A robot column turns ±185° and must be caught from ±187° if control fails. This part is the energy absorber, pushed along a curved track by the column.

Datum: the column's axis, with the track's top at z = 0.
- The track runs from 0° to 180°, with an end wall at each end.
- The column's dog is 12° wide and stands at 270° when the column is at zero.
- A steel plate, 20 mm thick, is bonded to each end of the part. The plates slide on the track; this part must not.
- Room: radius 248 to 308 mm at the track, and 130 mm upward. Above a 10 mm inner curb the space is open inward as far as the column, at radius 238 mm. Above the outer wall, 102 mm high, it is open outward as far as the cover, at radius 332 mm.
- One hit brings 6.8 kJ. Dog and end walls may see 120 kN.
- It lies in grease and may be renewed after a full hit.
- 60 a year.

At +187° the dog's leading face stands at 270 + 187 + 6 − 360 = 103°. The part and its plates must therefore fill the 77° up to the end wall. I set each end face 20 mm inside that angle, which leaves room for the plates.

The section is 53 mm wide, from radius 251 to 304, and 100 mm high. It starts 1 mm above the track. At mid-radius it is about 333 mm long, which gives 1.76 litres of material.

Solid polyurethane of 95 Shore A absorbs the blow without a spring or oil. I estimate 27° of squeeze, or 131 mm. The mean force is then 6.8 kJ / 0.131 m = 52 kN and the peak about 105 kN, still to be tested. The open space inward and above only just takes the bulge: squeezed to 333 − 131 = 202 mm, the part needs 1.76 l / 202 mm = 8,700 mm² of section on average, and the room has 60 × 10 + 70 × 92 + 94 × 28 = 9,700 mm². Its middle bulges more than its bonded ends and will press on the room's walls, which can lift the peak above 105 kN. The test must show that it stays under 120 kN.

It is milled from a cast slab of its own height, so only the outline is cut. A mould would not pay for 60 a year.

CAD program (build123d, mm):

```python
"""Trailing buffer. Polyurethane of 95 Shore A. Here z = 0 is its underside, 1 mm above the track."""

import math
from build123d import *

A1_RANGE = (-185, 185)
BASE_D = 830
TRAIL_R = (251, 304)
TRAIL_H = 100
SHOE_T = 20
DOG_ANGLE = 12
OVERRUN = 2  # degrees from the end of the range to where the squeeze begins
TRAIL_ANGLE = 270 - A1_RANGE[1] - OVERRUN - DOG_ANGLE / 2


def polar(r, angle):
    return r * math.cos(math.radians(angle)), r * math.sin(math.radians(angle))


def both(span):
    return -span / 2, span / 2


def outline(points, r=0):
    face = Face(Wire.make_polygon([(*p, 0) for p in points]))
    face = face if face.normal_at().Z > 0 else Face(Wire.make_polygon([(*p, 0) for p in reversed(points)]))
    return face.fillet_2d(r, face.vertices()) if r else face


def sector(heading, angle, r):
    return outline([(0, 0), *[polar(r, heading + a) for a in both(angle)]])


def trailing_buffer_face():
    with BuildSketch() as buffer:
        Circle(TRAIL_R[1])
        Circle(TRAIL_R[0], mode=Mode.SUBTRACT)
        with Locations((0, SHOE_T / math.sin(math.radians(TRAIL_ANGLE / 2)))):
            add(sector(90, TRAIL_ANGLE, BASE_D), mode=Mode.INTERSECT)
    return buffer.face()


with BuildPart() as buffer:
    extrude(trailing_buffer_face(), TRAIL_H)

result = buffer.part
```
